This is the top of a welded oil tank, 400 x 264 mm outside, in a mobile hydraulic machine; it is joined to the walls for good. From the tank's middle (x along, y across) it carries:

- a return filter at (-100, 0), with a body of 90 and M8 screws 62 to either side in y;
- a suction pipe of 38 at (110, -60), with M8 screws 42 to either side in x;
- a breather at (20, 70) and a drain pipe at (150, 5), both M24 x 1.5;
- an oil sensor, M18 x 1.5, at (15, -70);
- a stay that steadies the frame beside the tank, on M8 screws at (-95, -112) and (-55, -112).

The fittings are taken out for service and see vibration and the pull of hoses. 150 a year.

Everything on this lid screws into it, so the threads set its thickness. In 7.94 mm plate an M8 has one diameter of thread, and the fine M18 and M24 have five turns. Thinner sheet would need a welded nut or boss at each of the nine threaded places.

It is a flat S235 blank, laser-cut and tapped. At 408 x 272 it stands 4 mm out all round, a ledge for the weld to the walls. The corners are rounded to 12.

The filter drops through a hole of 91 and the suction pipe through one of 39. Between the filter's hole and its screws 12.5 mm of plate remain. With the plate this stiff, the stay can be screwed straight to it.

CAD program (CadQuery, mm):

```python
"""Tank lid."""

import cadquery as cq

T8 = 7.94
TANK_AT = (-315, 194)
TANK_L = 400
TANK_W = 264
FILTER_AT, BREATHER_AT, SUCTION_AT, THERMO_AT, DRAIN_AT = (-100, 0), (20, 70), (110, -60), (15, -70), (150, 5)
SUCTION_D, SUCTION_EARS = 38, 42  # a bore of 34: 1.2 m/s at 65 l/min
STAY_SCREWS = [(-410, 82), (-370, 82)]
SIDES = (-1, 1)


def shifted(origin, points):
    return [(origin[0] + x, origin[1] + y) for x, y in points]


FILTER_SCREWS = shifted(FILTER_AT, [(0, -62), (0, 62)])
SUCTION_SCREWS = shifted(SUCTION_AT, [(s * SUCTION_EARS, 0) for s in SIDES])

lid = (
    cq.Workplane("XY")
    .box(TANK_L + 8, TANK_W + 8, T8, centered=(True, True, False))
    .edges("|Z")
    .fillet(12)
    .faces(">Z")
    .workplane(origin=(0, 0, T8))
    .pushPoints([FILTER_AT])
    .hole(91)
    .pushPoints([SUCTION_AT])
    .hole(SUCTION_D + 1)
    .pushPoints([BREATHER_AT, DRAIN_AT])
    .hole(24)
    .pushPoints([THERMO_AT])
    .hole(18)
    .pushPoints(FILTER_SCREWS + SUCTION_SCREWS + shifted((-TANK_AT[0], -TANK_AT[1]), STAY_SCREWS))
    .hole(8)
)

result = lid
```
